Design one blade of a two-blade aircraft propeller that turns at 1,800 rpm, may take up to 2.2 N m in all and should give about 13 N of thrust. The aircraft flies from 14 m/s upward. All radii count from the propeller's axis. The blade is held between two flat plates, 10 mm apart, 32 mm wide at their ends and reaching out to 84 mm. Two M4 bolts pass through both plates at 54 and 74 mm. A spacer round the hub fills the gap out to 21.5 mm. When the aircraft is packed, the blade lies parallel to a flat deck 71.5 mm from the axis. Four blades are made a year.

For four blades, wood routed from both sides needs no mould, and maple is hard enough for the bolts. A blade of about 30 g, centred near 135 mm, pulls 0.030 × 0.135 × 188² = 143 N. On two bolts through 10 mm of wood that is 143 / (2 × 4 × 10) = 1.8 MPa.

The root is a bar 30 mm high with flats 10 mm apart, running to 84.5 mm so that it clears the plates' ends. It then blends into a cambered section. The chord peaks at 43 mm at 135 mm radius and falls to 6 mm at the 320 mm tip, while the thickness drops from 9 to 2 mm.

The angle falls from 50° to 35° toward the tip, because the outer sections move faster. These angles suit fast flight. Near 14 m/s much of the blade is stalled, so thrust there must be tested.

The part in CadQuery (millimetres):

```python
"""Blade."""

import math
import cadquery as cq

PROP_R = 320
YOKE_L = 168
BLADE_ROOT, BLADE_BOLTS = (42, 30, 10), (54, 74)  # start, height, thickness
BLADE_ROWS = [(112, 36, 9, 42), (135, 43, 7.5, 50), (170, 42, 6, 48), (220, 34, 4.6, 43), (270, 23, 3.4, 39), (305, 13, 2.6, 36), (PROP_R, 6, 2, 35)]  # radius, chord, thickness, pitch angle
SIDES = {"left": 1, "right": -1}


def sin(degrees):
    return math.sin(math.radians(degrees))


def cos(degrees):
    return math.cos(math.radians(degrees))


def even(rows, count):
    """Rows at even steps and closer at both ends, on curves that pass through the given ones and never overshoot them."""
    steps = [math.hypot(b[0] - a[0], max(abs(v - u) for u, v in zip(a[1:4], b[1:4]))) for a, b in zip(rows, rows[1:])]
    rates = [[(v - u) / h for u, v in zip(a, b)] for a, b, h in zip(rows, rows[1:], steps)]
    slopes = [rates[0], *([2 * p * q / (p + q) if p * q > 0 else 0 for p, q in zip(a, b)] for a, b in zip(rates, rates[1:])), rates[-1]]
    out = []
    for i in (0, 0.2, 0.5, *range(1, count - 1), count - 1.5, count - 1.2, count - 1):
        s, k = i * sum(steps) / (count - 1), 0
        while k < len(steps) - 1 and s > steps[k]:
            s, k = s - steps[k], k + 1
        t, h = s / steps[k], steps[k]
        out.append([(1 + 2 * t) * (1 - t) ** 2 * a + t * (1 - t) ** 2 * h * p + t * t * (3 - 2 * t) * b + t * t * (t - 1) * h * q for a, b, p, q in zip(rows[k], rows[k + 1], slopes[k], slopes[k + 1])])
    return out


def blade_section(x, c, thick, pitch, fullness=0.0):
    """A section at radius x: a cambered foil, or with fullness 1 a rounded bar. The blade moves toward -y and blows toward +z."""
    points = []
    for k in range(16):
        along, up = round(cos(22.5 * k), 9), round(sin(22.5 * k), 9)
        thin = cq.Vector(along, up * (0.72 + 0.28 * along) * 1.3 + 0.5 * (1 - along ** 2), 0)
        full = cq.Vector(math.copysign(abs(along) ** 0.5, along), math.copysign(abs(up) ** 0.5, up), 0)
        p = thin + (full - thin) * fullness
        y, z = -p.x * c / 2, -p.y * thick / 2
        points.append(cq.Vector(x, y * cos(pitch) - z * sin(pitch), y * sin(pitch) + z * cos(pitch)))
    ways = [(points[k + 1] - points[k - 1]) * 0.5 for k in (0, 8)]
    return cq.Wire.assembleEdges([
        cq.Edge.makeSpline(half, tangents=ends, parameters=list(range(9)), scale=False)
        for half, ends in ((points[:9], ways), (points[8:] + points[:1], ways[::-1]))
    ])


def blade_form():
    start, high, thick = BLADE_ROOT
    root = [(x, high, thick + 1.2, 0, 1) for x in (start - 4, YOKE_L / 2 - 12, YOKE_L / 2)]
    rows = even([*root, (YOKE_L / 2 + 14, high + 2, thick, 20, 0.55), *((*row, 0) for row in BLADE_ROWS)], 48)
    return cq.Solid.makeLoft([blade_section(*row) for row in rows])


def make_blade():
    """x is the radius; its origin is on the propeller's axis."""
    start, high, thick = BLADE_ROOT
    blade = cq.Workplane(obj=blade_form())
    blade = blade.cut(cq.Workplane("XY").box(start, 2 * high, 2 * high, centered=(False, True, True)))
    for s in SIDES.values():
        flat = (
            cq.Workplane("XY")
            .box(YOKE_L / 2 + 0.5, 2 * high, high - thick / 2, centered=(False, True, True))
            .translate((0, 0, s * (high + thick / 2) / 2))
        )
        blade = blade.cut(flat)  # flats for the yoke
    bolts = (
        cq.Workplane("XY")
        .pushPoints([(x, 0) for x in BLADE_BOLTS])
        .circle(4.1 / 2)
        .extrude(thick, both=True)
    )
    return blade.cut(bolts)


result = make_blade()
```
